A 3 kW servo motor rolls a robot's wrist through one spur pair and a reducer. This is the gear on the motor's shaft. Measure in mm from the shaft's shoulder.

- Shaft: 24 across, 44 long, with a key 8 × 7 × 32 and an M8 thread in its end; the end washer is 27 across.
- Mating wheel: module 2, 86 teeth, 20 degrees, axis 135 away, teeth from 40 to 60.
- The gear goes in with the motor, through a hole of 110.
- 35 N m at peak, both ways, at up to 4,000 rpm.
- Grease bath.
- Yearly need: 100.

With the wheel's pitch radius at 86 mm, 49 mm is left for the pinion: 49 teeth of module 2. Their tips measure 102 mm and pass the 110 hole with the motor.

The teeth run from 39 to 61, 1 mm past the wheel at each side, so small errors along the shaft cost no contact. The shaft already ends at 44. The bore therefore opens from 24 to 32 mm at 45, and washer and screw head sit inside the toothed part. A hub of 42 mm reaches back to the shoulder and leaves 5.7 mm over the keyway.

The tooth force is 35 / 0.049 = 714 N, about 43 MPa at the root. At 4,000 rpm wear and noise matter more. I hob it from 16MnCr5, broach the keyway, case-harden, and grind bore and flanks.

CAD program (build123d, mm):

```python
"""J4 pinion."""

import math
from functools import cache
from typing import NamedTuple
from build123d import *

CUT = Mode.SUBTRACT
HERE = Location()


class Round(NamedTuple):
    """A turned shape along z from start: steps (diameter, up to z), or (diameter, diameter, up to z) for a cone."""
    outside: list
    inside: list = ()
    start: float = 0
    edge: float = 0.5


class Teeth(NamedTuple):
    """Involute teeth at 20 degrees, from z0 to z1, with one on +x."""
    module: float
    count: int
    z0: float = 0
    z1: float = 0
    lash: float = 0.15

    @property
    def tip(self):
        return self.module * (self.count + 2)

    @property
    def radius(self):
        return self.module * self.count / 2


class Key(NamedTuple):
    """A parallel key to DIN 6885 A, with the depths of its seat in shaft and hub."""
    wide: float
    high: float
    long: float
    shaft: float
    hub: float


class Motor(NamedTuple):
    flange: float
    plate: float
    length: float
    cap: float
    plug: float
    pilot: float
    circle: float
    bolt: int
    shaft: float
    reach: float
    key: Key
    end_screw: int
    stator: float
    rotor: float


def polar(r, angle, centre=(0, 0)):
    return centre[0] + r * math.cos(math.radians(angle)), centre[1] + r * math.sin(math.radians(angle))


def row(count, pitch, middle=0):
    return [middle + (k - (count - 1) / 2) * pitch for k in range(count)]


def toward(face):
    return Vector(*[int(face[0] + "1") * (axis == face[1]) for axis in "XYZ"])


KEY_8 = Key(8, 7, 32, 4, 3.3)
SMALL = Motor(130, 12, 180, 44, 14, 110, 145, 8, 24, 50, KEY_8, 8, 116, 80)
J4_PINION_TEETH = Teeth(2, 49, 39, 61)
J4_PINION = Round([(42, J4_PINION_TEETH.z0), (J4_PINION_TEETH.tip, J4_PINION_TEETH.z1)], [(SMALL.shaft, 45), (32, J4_PINION_TEETH.z1)])


def outline(corners):
    """A sketch through corners (u, v), or (u, v, radius) where one is rounded."""
    with BuildSketch() as sketch:
        Polygon(*[corner[:2] for corner in corners], align=None)
        for u, v, *radius in corners:
            if radius:
                fillet(sketch.vertices().sort_by_distance((u, v))[0], *radius)
    return sketch.face()


def oblong(u, v, radius=0):
    """A rectangle between the two values of u and of v."""
    return outline([(a, b, radius) if radius else (a, b) for a, b in ((u[0], v[0]), (u[1], v[0]), (u[1], v[1]), (u[0], v[1]))])


def flat_at(axis, level):
    return {"X": Plane.YZ.offset(level), "Y": Plane.XZ.offset(-level), "Z": Plane.XY.offset(level)}[axis]


def slab(sketch, axis, low, high, mode=Mode.ADD):
    """Extrudes a sketch along an axis; the sketch's u and v are the other two coordinates."""
    return extrude(flat_at(axis, low) * sketch, high - low, dir=toward("+" + axis), mode=mode)


def profile(shape):
    """Corners (radius, z) round the section of a turned shape, with its square edges broken."""
    def side(steps):
        lows = [shape.start, *[step[-1] for step in steps]]
        return [p for low, (*d, top) in zip(lows, steps) for p in ((d[0] / 2, low), (d[-1] / 2, top))]

    end = shape.outside[-1][-1]
    bore = list(shape.inside) if shape.inside and shape.inside[-1][-1] == end else [*shape.inside, (0, end)]
    points = [Vector(p) for p in dict.fromkeys(side(shape.outside) + side(bore)[::-1])]
    corners = []
    for before, point, after in zip([points[-1], *points], points, [*points[1:], points[0]]):
        legs = before - point, after - point
        if shape.edge and point.X and legs[1].normalized().cross(legs[0].normalized()).Z > 0.999 and min(leg.length for leg in legs) > max(2.1 * shape.edge, 1.3):
            corners += [point + leg.normalized() * shape.edge for leg in legs]
        else:
            corners.append(point)
    return [(p.X, p.Y) for p in corners]


def turn(shape, place=HERE, mode=Mode.ADD, angle=360):
    """Revolves a turned shape, or corners (radius, z), about a place's z."""
    sketch = outline(profile(shape) if isinstance(shape, Round) else shape)
    return revolve(place * Plane.XZ.location * sketch, place.z_axis, angle, mode=mode)


def keyway(key, d, low, high):
    slab(oblong((0, d / 2 + key.hub), row(2, key.wide)), "Z", low, high, CUT)


def half_tooth(radius, thick, r, pressure=20):
    """Half the angle, in degrees, that an involute tooth takes up at r."""
    involute = [math.tan(a) - a for a in (math.radians(pressure), math.acos(min(radius * math.cos(math.radians(pressure)) / r, 1)))]
    return math.degrees(thick / 2 / radius + involute[0] - involute[1])


def cut_teeth(teeth, low=None, high=None):
    root, top = teeth.radius - 1.25 * teeth.module, teeth.tip / 2 + 0.1
    base = max(teeth.radius * math.cos(math.radians(20)), root + 0.1 * teeth.module)
    flank = [polar(r, 180 / teeth.count - half_tooth(teeth.radius, math.pi * teeth.module / 2 - teeth.lash, r)) for r in (root, base, (base + teeth.radius) / 2 + teeth.module / 4, top)]
    with BuildSketch() as gap:
        with BuildLine():
            for side in (1, -1):
                points = [(u, side * v) for u, v in flank]
                Line(*points[:2])
                ThreePointArc(*points[1:])
            for r, (u, v) in ((root, flank[0]), (top, flank[-1])):
                ThreePointArc((u, v), (r, 0), (u, -v))
        make_face()
    with BuildPart() as cutter:
        slab(gap.face(), "Z", teeth.z0 if low is None else low, teeth.z1 if high is None else high)
    with PolarLocations(0, teeth.count, 180 / teeth.count):
        add(cutter.part, mode=CUT)


def pinion(blank, teeth, motor):
    with BuildPart() as gear:
        turn(blank)
        cut_teeth(teeth)
        keyway(motor.key, motor.shaft, 0, teeth.z1)
    return gear.part


@cache
def make_j4_pinion():
    return pinion(J4_PINION, J4_PINION_TEETH, SMALL)


result = make_j4_pinion()
```
